The case covers a diesel's timing gears and keeps their oil in; 3,000 a year. Zero is the crankshaft's axis on the steel front plate; y up, z forward; mm.

- Gears, z 20 to 38: tip radius 32.5 at (0, 0); 57.5 at (0, 85), (-110, 85); 62.5 at (92, 154), (-150, 192.8). The 57.5 gears' shafts end at z = 41.1, 37 across.
- Plate: 8 mm dowels at (-114, -16), (90, 10); threaded to suit.
- Shaft seal: 68 × 8, at zero.
- Covers at z = 47.5: opening 126 at (-150, 192.8), M8 bolts at radius 73, 42, 115, 190, 255, 335 degrees; opening 52 at (-163, 26), bolts (-190, -6), (-133, -6), (-179, 78).
- Side cover: plane x = -122, centre y = -68, z = 45; opening 30, M8 threads ±24, ±32.
- Pulley, 130 across, from z = 54.
- Water pump foot: (10, 184), radius 9.

A wide, thin shell with pockets and a hollow side wing suits a cored sand casting in A356. The walls are 4.5 mm with about 2 degrees of draft.

The outline follows the gears. At their front faces the two large gears clear the wall by about 1.7 mm, and the bolt posts by about 1.6 mm. The top edge dips round the water pump's foot.

The inside is 41.5 mm deep, too close to the idler shafts' heads at 41.1 mm. Two round humps, hollowed 7 mm deeper, clear them. The middle rises to 51 mm to hold the seal, 3 mm short of the pulley. The hump at (0, 85) comes nearer: its top, at 52.5 mm, reaches behind the pulley's rim with under 2 mm to spare.

Nine more bolts, spread round the edge, clamp the case between the cover bolts. On the side, the wing runs forward to 88 mm so that the side cover's flat holds all four threads.

Both dowel holes are reamed to slip over the dowels, which centre the seal on the crankshaft.

The part in FreeCAD (millimetres):

```python
"""Gear case."""

import FreeCAD as App
import Part
from FreeCAD import Vector
from math import acos, atan2, cos, hypot, pi, radians, sin, tan

SIDES = (-1, 1)
PINCH = 0.02  # a hole that slips over a dowel is reamed so much over size
SLIP = 8 + PINCH
M8_PITCH, M8_TAP_DRILL = 1.25, 6.8
X, Y, Z = Vector(1, 0, 0), Vector(0, 1, 0), Vector(0, 0, 1)


def polar(r, angle, centre=(0, 0)):
    return centre[0] + r * cos(radians(angle)), centre[1] + r * sin(radians(angle))


def rounded(u, v, r):
    """The corner circles of a rectangle from u[0] to u[1] and from v[0] to v[1]."""
    return [(u[0] + r, v[0] + r, r), (u[1] - r, v[0] + r, r), (u[1] - r, v[1] - r, r), (u[0] + r, v[1] - r, r)]


def band(circles, z, grow):
    """The closed wire at height z that runs round the circles, each grown in radius."""
    discs = [(x, y, r + grow) for x, y, r in circles]
    outs = []
    for (xa, ya, ra), (xb, yb, rb) in zip(discs, discs[1:] + discs[:1]):
        outs.append(atan2(yb - ya, xb - xa) - acos((ra - rb) / hypot(xb - xa, yb - ya)))
    arcs = []
    for (x, y, r), arrive, leave in zip(discs, outs[-1:] + outs[:-1], outs):
        turn = (leave - arrive) % (2 * pi)
        if r < 0:
            turn -= 2 * pi
        arcs.append([Vector(x + r * cos(a), y + r * sin(a), z) for a in (arrive, arrive + turn / 2, leave)])
    edges = []
    for arc, after in zip(arcs, arcs[1:] + arcs[:1]):
        edges.append(Part.Arc(*arc).toShape())
        edges.append(Part.LineSegment(arc[2], after[0]).toShape())
    return Part.Wire(edges)


def prism(circles, start, end, draft, grow=0):
    """A band laid anticlockwise round circles (x, y, r), drawn up from start to end and narrowed by the draft. A negative r is a hollow corner."""
    narrowing = (end - start) * tan(radians(draft))
    return Part.makeLoft([band(circles, start, grow), band(circles, end, grow - narrowing)], True, True)


def bosses(places, z, height, d, draft):
    """Round bosses that start at z with diameter d and narrow by the draft; a negative height runs down."""
    length = abs(height)
    top_radius = d / 2 - length * tan(radians(draft))
    return [Part.makeCone(d / 2, top_radius, length, Vector(x, y, z), Vector(0, 0, height / length)) for x, y in places]


def drilled(places, axis, d, depth):
    """Round cutters of diameter d, from the places along the axis."""
    return [Part.makeCylinder(d / 2, depth, Vector(*place), axis) for place in places]


CAM = (92, 154)
IDLERS = [(0, 85), (-110, 85)]
PUMP = (-150, 192.8)
PLATE_DOWELS = [(-114, -16), (90, 10)]
CASE_DEPTH = 46
CASE_WALL = 4.5
BOSS_TOP = 47.5
SEAL_TOP = 51
PUMP_COVER_BOLTS = [polar(73, a, PUMP) for a in (42, 115, 190, 255, 335)]
PTO, PTO_BOLTS = (-163, 26), [(-190, -6), (-133, -6), (-179, 78)]
GEAR_CASE_BOLTS = [polar(73, a, CAM) for a in (110, 30, 300)] + [(-18, 155), (90, -8), (80, -96), (-4, -109), (-98, -16), (-53, -109)]
CASE_OUTLINE = [(-110, -109, 12), (76, -109, 12), (122, 30, -30), (*CAM, 70), (-6, 182, -28), (-60, 175, -20), (*PUMP, 70), (-192, 108, -15), (*IDLERS[1], 65), (-140, 2, -18)]
PTO_OUTLINE = [(*PTO_BOLTS[0], 12), (*PTO_BOLTS[1], 12), (-174, 28, 50), (*PTO_BOLTS[2], 12), (-152, 25, 56)]
WING_FACE, WING_MIDDLE, WING_END, SIDE_CENTRE = -122, -65, 88, (45, -68)
CORNER, RELIEF_BOSS = (-117, -110), 21  # the solid round bar under the side cover; x of the round boss under the pulley
SIDE_BOLTS = [(i * 32, j * 24) for i in SIDES for j in SIDES]


def gear_case_casting():
    inside = CASE_DEPTH - CASE_WALL
    wing, hump = rounded((WING_FACE - 2.5, -82), (-104, -31), 9), rounded((-68, 68), (-58, 48), 30)

    # outside
    case = prism(CASE_OUTLINE, 0, CASE_DEPTH, 2)
    top = max(case.Faces, key=lambda face: face.CenterOfMass.z)
    case = case.makeFillet(4, top.Edges)
    case = case.fuse(prism(PTO_OUTLINE, 0, BOSS_TOP, 2))
    case = case.fuse(bosses([PUMP], 0, BOSS_TOP, 141, 1.5))
    case = case.fuse(prism(wing, 0, WING_END, 1.5))
    case = case.fuse(prism(hump, inside, SEAL_TOP, 25))
    case = case.fuse(bosses(IDLERS, inside, 11, 62, 8))
    case = case.fuse(bosses([CORNER], 0, WING_END + 2, 28, 1.5))
    case = case.fuse(prism(rounded((-130, -116), (-14, 24), 3), 0, CASE_DEPTH - 2, 2))
    case = case.fuse(bosses(PUMP_COVER_BOLTS + GEAR_CASE_BOLTS, 0, BOSS_TOP, 20.5, 1.5))
    for a, b in (((-82, 88), (112, 88)), ((-70, 142), (140, 142)), ((-80, -82), (80, -82)), ((-80, -97), (70, -97))):
        case = case.fuse(prism([(*a, 2.5), (*b, 2.5)], inside, CASE_DEPTH + 3, 8))
    profile = [(-74, 0), (-74, -10), (-96, -10), (-96, -14.5), (-101, -14.5), (-101, -13), (-117, -13), (-117, 0), (-74, 0)]
    outline = Part.makePolygon([Vector(RELIEF_BOSS, y, CASE_DEPTH + 3 + z) for y, z in profile])
    relief = Part.Face(outline).revolve(Vector(RELIEF_BOSS, 0, CASE_DEPTH + 3), Y, 360)
    case = case.fuse(relief)

    # inside
    case = case.cut(prism(CASE_OUTLINE, 0, inside, 2, -CASE_WALL))
    case = case.cut(prism(PTO_OUTLINE, 0, inside, 2, -5))
    case = case.cut(prism(wing, 0, WING_END - CASE_WALL, 1.5, -6.5))
    case = case.cut(prism(rounded((RELIEF_BOSS - 6, RELIEF_BOSS + 6), (-112, -79), 3), inside, CASE_DEPTH + 7, 8))
    case = case.cut(bosses(IDLERS, inside, 7, 52, 8))

    # bosses within the walls
    case = case.fuse(bosses(PUMP_COVER_BOLTS + PTO_BOLTS + GEAR_CASE_BOLTS, inside, -inside, 18, 1.5))
    case = case.fuse(bosses(PLATE_DOWELS, 0, 18, 17, 1.5))
    for v in (-24, 24):
        pad = rounded((WING_FACE + 2, WING_FACE + 14), (SIDE_CENTRE[1] + v - 7, SIDE_CENTRE[1] + v + 7), 3)
        case = case.fuse(prism(pad, 0, WING_END - 1, 0.75).mirror(Vector(0, 0, (WING_END - 1) / 2), Z))
    return case


case = gear_case_casting()

# the flat for the side cover
wing_flat = Part.makeBox(WING_FACE + 135, 80, WING_END + 4, Vector(-135, WING_MIDDLE - 40, 0))
case = case.cut(wing_flat)

# windows
case = case.cut(drilled([(0, 0, SEAL_TOP - 10)], Z, 68, 10))
case = case.cut(drilled([(*PUMP, BOSS_TOP - 7)], Z, 126, 7))
case = case.cut(drilled([(*PTO, BOSS_TOP - 7)], Z, 52, 7))

# bolt and dowel holes
bolt_places = [(x, y, 0) for x, y in PUMP_COVER_BOLTS + PTO_BOLTS + GEAR_CASE_BOLTS]
case = case.cut(drilled(bolt_places, Z, 9, BOSS_TOP + 2))
case = case.cut(drilled([(x, y, 0) for x, y in PLATE_DOWELS], Z, SLIP, 10))

# side cover: a tap drill goes three pitches deeper than its thread
side_places = [(WING_FACE, SIDE_CENTRE[1] + v, SIDE_CENTRE[0] + u) for u, v in SIDE_BOLTS]
case = case.cut(drilled(side_places, X, 8, 16))
case = case.cut(drilled(side_places, X, M8_TAP_DRILL, 16 + 3 * M8_PITCH))
case = case.cut(drilled([(WING_FACE, SIDE_CENTRE[1], SIDE_CENTRE[0])], X, 30, 8))

result = case.removeSplitter()
Part.show(result)
```
